Users bolt their grippers to this flange at the end of a robot arm, and change them often. Datum: z = 0 on the tool face, positive towards the tool.

- Tool side to ISO 9409-1-50-4-M6: boss 63 h8, 6.5 mm high; recess 31.5 H7, 6.2 mm deep; four M6, 8 mm deep, on a 50 mm circle; a 6 H7 pin hole on the same circle, 45° from them.
- Arm side: a collar 92 mm across ends at z = −13. It has a 68 mm bore, 8.5 mm deep, whose first 1.5 mm serve for centring, six M3 threads on 77 mm, the first in line with the tool's pin hole, and a 3 mm pin at 30° that stands 3 mm out.
- A plug inside the collar comes up about level with its end.
- Load 50 N at the face, torque peaks of 54 N m.
- Dry workshop. 200 a year.

Gripper screws go in and out for years, and have only 8 mm of thread to hold in. I therefore turn the flange from 7075, whose threads wear and strip less easily than those of softer alloys. Recess, pin hole and boss are held to the standard's fits.

The rim is 88 mm across and 6.5 mm thick. Six M3 heads sink 3.5 mm into it, just below the surface, so an adapter that fits over the boss clears them. At about 2.5 kN each, their friction carries 6 × 2,500 × 0.15 × 0.0385 = 87 N m, more than the 54 N m peak, and the pin fixes the angle.

A 67.96 mm pilot centres the flange in the collar. Its underside is hollowed by 2.5 mm over 62 mm for the plug, which leaves 5.8 mm below the recess and 2 mm below the tap drill of the M6 holes, or 0.5 mm below its 118° point, so those stay blind. Hole mouths on the tool side are chamfered by 0.3 mm.

The model, in build123d:

```python
"""Tool flange. +z points to the tool, as in the brief, but here the tool face lies at z = 123 and the collar's end at z = 110."""

from math import cos, radians, sin
from types import SimpleNamespace as Sizes
from build123d import *

TOOL_FACE = 123
SLIP = 0.04
EDGE = 0.3
PITCH = {2: 0.4, 2.5: 0.45, 3: 0.5, 4: 0.7, 5: 0.8, 6: 1}
CLEAR = {2: 2.4, 2.5: 2.9, 3: 3.4, 4: 4.5, 5: 5.5, 8: 9}
HEAD = {2: 3.8, 2.5: 4.5, 3: 5.5, 4: 7, 5: 8.5}
PILOT_LIP = 1.5
DOWEL = 3
DOWEL_OUT = 3
COLLAR = Sizes(start=76, end=110, ring=89, clear=84, room=68, way=20, posts=(32, 3, 60), spacer=1, socket_at=104.5, socket_face=45, socket_depth=9)
TOOL = Sizes(size=88, chamfer=2, bolts=(77, 6, 0), dowel=(77, 1, 30), mouth=0.8, hollow=(62, 2.5))
ISO_9409 = Sizes(boss=63, boss_height=6.5, recess=31.5, depth=6.2, bolts=(50, 4, 45), thread=6, thread_depth=8, dowel=6)  # ISO 9409-1-50-4-M6
UP, DOWN = (Align.CENTER, Align.CENTER, Align.MIN), (Align.CENTER, Align.CENTER, Align.MAX)


def polar(diameter, count, first=0):
    """The centres of a bolt circle."""
    return [(diameter / 2 * cos(a), diameter / 2 * sin(a)) for a in (radians(first + 360 * k / count) for k in range(count))]


def outline(corners):
    """Points (radius, z) of a turned section whose corners are (diameter, z) or (diameter, z, chamfer)."""
    spots, points = [Vector(c[0] / 2, c[1]) for c in corners], []
    for k, corner in enumerate(corners):
        ways = [(spots[n % len(spots)] - spots[k]).normalized() * corner[2] for n in (k - 1, k + 1)] if len(corner) > 2 else [Vector()]
        points += [((spots[k] + way).X, (spots[k] + way).Y) for way in ways]
    return points


def section(corners):
    with BuildSketch(Plane.XZ) as half:
        Polygon(*outline(corners), align=None)
    return half.sketch


def turn(corners, on=Plane.XY, mode=Mode.ADD):
    revolve(on * section(corners), Axis(on.origin, on.z_dir), mode=mode)


def level(z):
    return Plane.XY.offset(z)


def drill(on, spots, size, depth):
    """Holes from a plane; a negative depth goes along its normal."""
    with Locations(on), Locations(*spots):
        Cylinder(size / 2, abs(depth), align=DOWN if depth > 0 else UP, mode=Mode.SUBTRACT)


def tap(on, spots, size, depth):
    """Blind threads, drilled two pitches deeper."""
    drill(on, spots, size, depth)
    drill(on, spots, size - PITCH[size], depth + 2 * PITCH[size] * (1 if depth > 0 else -1))


def break_edges(on, spots, size):
    """Chamfers the mouths of holes"""
    with Locations(on), Locations(*spots):
        Cone(size / 2, size / 2 + EDGE, EDGE, align=DOWN, mode=Mode.SUBTRACT)


TOOL_RIM, TOOL_BOSS = TOOL_FACE - ISO_9409.boss_height, ISO_9409.boss - 0.02


def tool_flange_section():
    floor, pilot, boss = TOOL_FACE - ISO_9409.depth, COLLAR.end - PILOT_LIP, TOOL_BOSS
    hollow, deep = TOOL.hollow  # room for the plug inside the collar
    return [(0, floor), (ISO_9409.recess, floor), (ISO_9409.recess, TOOL_FACE, TOOL.mouth), (boss, TOOL_FACE, 1), (boss, TOOL_RIM), (TOOL.size, TOOL_RIM, TOOL.chamfer),
            (TOOL.size, COLLAR.end, EDGE), (COLLAR.room - SLIP, COLLAR.end), (COLLAR.room - SLIP, pilot, EDGE), (hollow, pilot, EDGE), (hollow, pilot + deep), (0, pilot + deep)]


with BuildPart() as flange:
    turn(tool_flange_section())
    tap(level(TOOL_FACE), polar(*ISO_9409.bolts), ISO_9409.thread, ISO_9409.thread_depth)
    drill(level(TOOL_FACE), polar(ISO_9409.bolts[0], 1), ISO_9409.dowel, ISO_9409.depth)
    drill(level(TOOL_RIM), polar(*TOOL.bolts), CLEAR[3], TOOL_RIM - COLLAR.end)
    drill(level(TOOL_RIM), polar(*TOOL.bolts), HEAD[3] + 0.5, 3.5)
    break_edges(level(TOOL_FACE), polar(*ISO_9409.bolts), ISO_9409.thread)
    break_edges(level(TOOL_FACE), polar(ISO_9409.bolts[0], 1), ISO_9409.dowel)
    break_edges(level(TOOL_RIM), polar(*TOOL.bolts), HEAD[3] + 0.5)
    drill(level(COLLAR.end), polar(*TOOL.dowel), DOWEL + 0.1, -DOWEL_OUT - 0.5)

result = flange.part
```
